Hot R134a vapour at up to 16 bar has to get from a compressor to the top row of a condenser. The compressor rocks on rubber mounts, most of all when it starts and stops, while the condenser is fixed. The connection must live with that for years without leaking.

From the cabinet's centre, with y rearward and z up from the bench, the compressor's socket opens to the left at (-70, -15, 150). The condenser's opens to the left at (-80.5, -158, 210.9). Both have an 8.1 mm bore and are brazed; use 8 mm of the first and 6 mm of the second.

The compressor's side is at x -72, the condenser housing's at x -66.5 and the cabinet wall's inner face at x -101.3. The left wall is off while this is fitted. We make 2,000 baths a year, with one such line in each.

Both sockets face the open left side, so the line is one piece of copper tube that is offered up from there and brazed at its two ends only.

It is 8 mm outside with a 0.6 mm wall. At 16 bar the wall sees 1.6 × 8 / 1.2 = 11 MPa, which leaves most of the copper's strength for the shaking.

The short way would be straight forward and up. Instead the tube first drops 60 mm, runs 55 mm forward and then rises 121 mm. That adds about 108 mm of tube, which bends and twists a little as the compressor rocks and so spares the brazed joints.

The runs near the compressor lie in one plane at x -86.5, 10.8 mm clear of the cabinet wall. The top run slants outward to the condenser, since the last bend and its socket need the room. It comes within 4.0 mm of the wall there, but beside the fixed socket the tube hardly moves. All five bends have a 12.7 mm radius, so one bending tool makes them; the last turns 95 degrees, the others 90. At least 29 mm of straight tube between them gives the bender's clamp a hold. The last straight is 6.1 mm, just enough for the 6 mm socket.

The 10.8 mm is there because the compressor rocks. Its socket is 123 mm above its mounts, which stand 51 mm either side of its centre. With all its corners at x -94.5 the tube would have only 2.8 mm, and would knock on the wall when the mounts' rubber gives 1.2 mm; in time it might wear through. With 10.8 mm, the rubber would have to give 4.5 mm.

CAD program (build123d, mm):

```python
"""Discharge tube."""

from build123d import *

TUBE_D = 8
TUBE_WALL = 0.6
ROWS = 8
ROW_PITCH = 25.4
CONDENSER_Y = -158
CONDENSER_Z = 122
ROW_ZS = [CONDENSER_Z + ROW_PITCH * (k - (ROWS - 1) / 2) for k in range(ROWS)]
SHROUD_W = 133
SOCKET_X, SOCKET_DEEP, LINE_X, LINE_R = -70, 8, -94.5, ROW_PITCH / 2
ROCK_X = LINE_X + 8  # keeps the tube off the cabinet wall as the compressor rocks
HAIRPIN_X, HAIRPIN_LAP = -SHROUD_W / 2 - 14, 6  # the torch stays clear of shroud and fins
DISCHARGE_Y = -15
DISCHARGE_Z = 150
PIPE_X = HAIRPIN_X + HAIRPIN_LAP
DISCHARGE = [(SOCKET_X + SOCKET_DEEP, DISCHARGE_Y, DISCHARGE_Z), (ROCK_X, DISCHARGE_Y, DISCHARGE_Z), (ROCK_X, DISCHARGE_Y, 90), (ROCK_X, -70, 90),
             (ROCK_X, -70, ROW_ZS[-1]), (LINE_X, CONDENSER_Y, ROW_ZS[-1]), (PIPE_X, CONDENSER_Y, ROW_ZS[-1])]
CUT = Mode.SUBTRACT
points = DISCHARGE
d = TUBE_D
wall = TUBE_WALL
radius = LINE_R

with BuildPart() as pipe:
    with BuildLine() as path:
        FilletPolyline(*points, radius=radius)
    with BuildSketch(Plane(points[0], z_dir=Vector(points[1]) - Vector(points[0]))):
        Circle(d / 2)
        if wall:
            Circle(d / 2 - wall, mode=CUT)
    sweep(path=path.wire())

result = pipe.part
```
